Cooling air leaves a poultry-house robot under its nose, through a felt filter. This part holds the filter in and lets the air out.

Datum: the horizontal edge where the upright nose face turns into a flat face that slopes back by 26.5 degrees. Distances run down the slope from that edge, centred across the robot.
- The sloping flat is 176 wide and runs 66 mm down.
- M3 threads: 140 apart across, at 17 and 53 mm down.
- Filter: 110 x 40 x 2, centred 35 mm down. It stands 0.3 proud of the flat, over an opening of 104 x 34.
- A sprung bumper moves back towards the upright face. Nothing may stand forward of that face's plane.
- About 2 l/s of air leaves the robot, shared with a second outlet.
- Litter dust, spray, ammonia; screw heads must not catch litter.
- 60 a year.

It is a flat plate with one slanted edge: 160 wide, 3 thick, reaching 65 mm down the slope. It is printed in resin with its back down, raised on supports that also stand under the relief in its back. Laid straight on the platform, the relief's slotted floor would start 1 mm up with nothing beneath it.

The top edge is bevelled along the plane of the upright face, so the plate stays clear of the bumper's path.

Ten slots of 42 x 3, in two columns, give about 1,240 mm² for the air. Behind them the back is relieved by 1 mm over 104 x 34, the size of the opening. The felt is held off the slots there, so its whole area passes air and not just the strips behind the slots. The rim round the relief presses the filter's edge by the 0.3 mm that it stands proud.

Four countersunk M3 holes leave the screw heads flush, with nothing for litter to catch on. The lower corners are rounded to 4 mm.

CAD program (CadQuery, mm):

```python
"""Nose plate."""

import math
import cadquery as cq

NOSE_SLOPE = 26.5
M3_CLEAR = 3.4
M3_SINK = 6.9
NOSE_PLATE_W, NOSE_PLATE_L, NOSE_PLATE_T, NOSE_VENT_Y, NOSE_SCREWS = 160, 65, 3, -35, (140, 36)
NOSE_OPENING = (104, 34)
NOSE_RELIEF = 1
VENT_W, VENT_L, VENT_PITCH = 3, 42, 6.5

bevel = math.tan(math.radians(NOSE_SLOPE))
plate = (
    cq.Workplane("YZ")
    .polyline([
        (-NOSE_PLATE_L, 0),
        (-1.6, 0),
        (-1.6, 1.6 * bevel),
        (-NOSE_PLATE_T / bevel, NOSE_PLATE_T),
        (-NOSE_PLATE_L, NOSE_PLATE_T),
    ])
    .close()
    .extrude(NOSE_PLATE_W / 2, both=True)
    .edges("|Z and <Y")
    .fillet(4)
)

vents = (
    cq.Workplane("XY", origin=(0, NOSE_VENT_Y, 0))
    .rarray(VENT_L + 6, VENT_PITCH, 2, 5)
    .slot2D(VENT_L, VENT_W)
    .extrude(NOSE_PLATE_T)
)
# keeps the filter off the slots
relief = (
    cq.Workplane("XY", origin=(0, NOSE_VENT_Y, 0))
    .rect(*NOSE_OPENING)
    .extrude(NOSE_RELIEF)
    .edges("|Z")
    .fillet(3)
)
plate = plate.cut(vents).cut(relief)

plate = (
    plate.copyWorkplane(cq.Workplane("XY", origin=(0, NOSE_VENT_Y, NOSE_PLATE_T)))
    .rarray(*NOSE_SCREWS, 2, 2)
    .cskHole(M3_CLEAR, M3_SINK, 90)
)

result = plate
```
